The wheel of a cabinet fan draws air through a filter and a round nozzle and drives it out through a guard behind. Positions are from the front face of the motor's rotor; downstream is positive.

- Duty: 200 m³/h against roughly 55 Pa, at about 2,200 rpm, with 11 W on the shaft. It turns clockwise seen from the inlet.
- Rotor: 72 mm across, with a 28 mm spigot 3 mm high and four M4 threads, 5.5 mm deep, on a 46 mm circle.
- Nozzle: 64 mm inside radius, 66 mm outside, ending at -1 mm.
- Room: radius 86 mm as far as +22 mm; fixed ribs at +48.9 mm.
- Air at -20 to +45 °C, plus the motor's heat; V-0.
- Low vibration, continuous running, 100,000 wheels a year.

An axial wheel at this speed would have to make all its pressure by turning the air. Here hub and shroud both widen downstream: the hub from 39 to 63 mm radius, the shroud from 67.5 to 84 mm. The air moves outward from a mean of about 53 to 72 mm, which gives ideally 0.5 x 1.2 x (16.6² - 12.2²) = 76 Pa.

The shroud starts 4 mm ahead of the nozzle's end and clears it by about 1.5 mm, so little air leaks back.

Seven backward-curved blades stand parallel to the axis, and the hub's largest radius, 63 mm, stays inside the shroud's smallest, 67.5 mm, so that neither hides the other along the axis. The wheel can then be injection moulded in a two-part mould without slides. PA6-GF30 keeps its shape beside the warm motor. At 19.4 m/s the rim's own pull is only 1,370 x 19.4² = 0.5 MPa.

The hub is a cup over the rotor, centred by a 28.2 mm bore, with a 3 mm plate under the screws. Fourteen pockets inside it take balance weights.

The model, in build123d:

```python
"""Impeller. Its axis is z, downstream is +z, and the rotor's front face lies at z = 38."""

from contextlib import contextmanager
from math import radians, tan
from build123d import *

WALL = 2
RIB = 1.3
DRAFT = 1
RIB_DRAFT = 0.6
SCREW_HOLE = 4.5
THROAT_R = 64
ROTOR_PCD = 46
SPIGOT_D = 28
ROTOR_Z = 38
IMPELLER_R, SHROUD_R, SHROUD_Z = 84, THROAT_R + WALL + 1.5, (33, 42, 59)
HUB_R, HUB_NOSE, HUB_KNEE, HUB_Z = (39, 63), ROTOR_Z - 3, 46, 77
BLADES, BLADE_T, BLADE_R, BLADE_CENTRE, POCKET_R = 7, 2.2, 85, 50, 52


def span(x0, x1, y0, y1, mode=Mode.ADD):
    """A rectangle by its edges."""
    return Polygon((x0, y0), (x1, y0), (x1, y1), (x0, y1), align=None, mode=mode)


@contextmanager
def drafted(z0, z1, draft=DRAFT, mode=Mode.ADD, plane=Plane.XY):
    """Opens a sketch z0 above the plane and extrudes it to z1, narrowing by the mould's draft."""
    with BuildSketch() as plan:
        yield plan
    with BuildPart() as prism:
        extrude(plan.sketch, abs(z1 - z0), taper=draft)
    add(plane.offset(z0) * (prism.part if z1 > z0 else prism.part.mirror(Plane.XY)), mode=mode)


BLADE_CREST = [(HUB_R[1] - 0.05, HUB_Z - 0.3), (SHROUD_R, SHROUD_Z[1])]

bore, (collar, throat, rim) = SPIGOT_D / 2 + 0.1, SHROUD_Z
leading = [(SHROUD_R - 1, throat), (HUB_R[0] + 1, HUB_KNEE + 3), (HUB_R[1] - 2, HUB_Z - 1)]
trailing = [(SHROUD_R + 1, throat), (IMPELLER_R - 2, rim - 0.7)]
with BuildPart() as impeller:
    for side, thick, thin in ((leading, HUB_Z, throat), (trailing, throat, HUB_Z)):
        with BuildPart(mode=Mode.PRIVATE) as blade:  # backward-curved
            with BuildSketch(Plane.XZ), Locations((BLADE_CENTRE + BLADE_R, 0)):
                tip = BLADE_T / 2 - (HUB_Z - throat) * tan(radians(RIB_DRAFT))
                Polygon((-BLADE_T / 2, thick), (BLADE_T / 2, thick), (tip, thin), (-tip, thin), align=None)
            revolve(axis=Axis((BLADE_CENTRE, 0, 0), (0, 0, 1)), revolution_arc=180)
            with BuildSketch(Plane.XZ):
                Polygon(*BLADE_CREST, *side, align=None)
            revolve(mode=Mode.INTERSECT)
        with PolarLocations(0, BLADES):
            add(blade.part)
    with BuildPart():  # pockets for balance weights inside the hub
        with drafted(HUB_Z - 14, HUB_Z - 2, RIB_DRAFT), PolarLocations(0, 2 * BLADES):
            span(POCKET_R + 0.5, HUB_R[1], -0.7, 0.7)
        with BuildSketch(Plane.XZ):
            Polygon((POCKET_R, HUB_Z - 14), (POCKET_R + 1.5, HUB_Z - 14), (POCKET_R + RIB, HUB_Z - 2), (POCKET_R + 0.2, HUB_Z - 2), align=None)
        revolve()
        with BuildSketch(Plane.XZ):
            Polygon((HUB_R[0] - 1.7, HUB_KNEE + 0.7), (HUB_R[1] - 1.6, HUB_Z), (HUB_R[0], HUB_Z), align=None)
        revolve(mode=Mode.INTERSECT)
    with BuildSketch(Plane.XZ):  # the hub is a collar for the ring gate, a cup over the rotor and a cone; then the shroud
        Polygon((bore - 0.05, collar), (bore + WALL, collar), (bore + WALL + 0.2, HUB_NOSE), (HUB_R[0] - 4, HUB_NOSE), (HUB_R[0] - 0.2, ROTOR_Z + 1),
                (HUB_R[0], HUB_KNEE), (HUB_R[1], HUB_Z - 1), (HUB_R[1], HUB_Z), (HUB_R[1] - 1.8, HUB_Z), (HUB_R[0] - WALL, HUB_KNEE + 0.7),
                (HUB_R[0] - WALL - 0.2, ROTOR_Z + 2), (HUB_R[0] - 4, ROTOR_Z), (bore, ROTOR_Z), align=None)
        Polygon((SHROUD_R + 0.15, collar), (SHROUD_R + WALL, collar), (SHROUD_R + WALL + 0.15, throat - 0.8), (IMPELLER_R, rim - 1.5),
                (IMPELLER_R, rim), (IMPELLER_R - 1.5, rim), (SHROUD_R, throat), align=None)
    revolve()
    with Locations((0, 0, ROTOR_Z)), PolarLocations(ROTOR_PCD / 2, 4):
        Hole(SCREW_HOLE / 2)

result = impeller.part
```
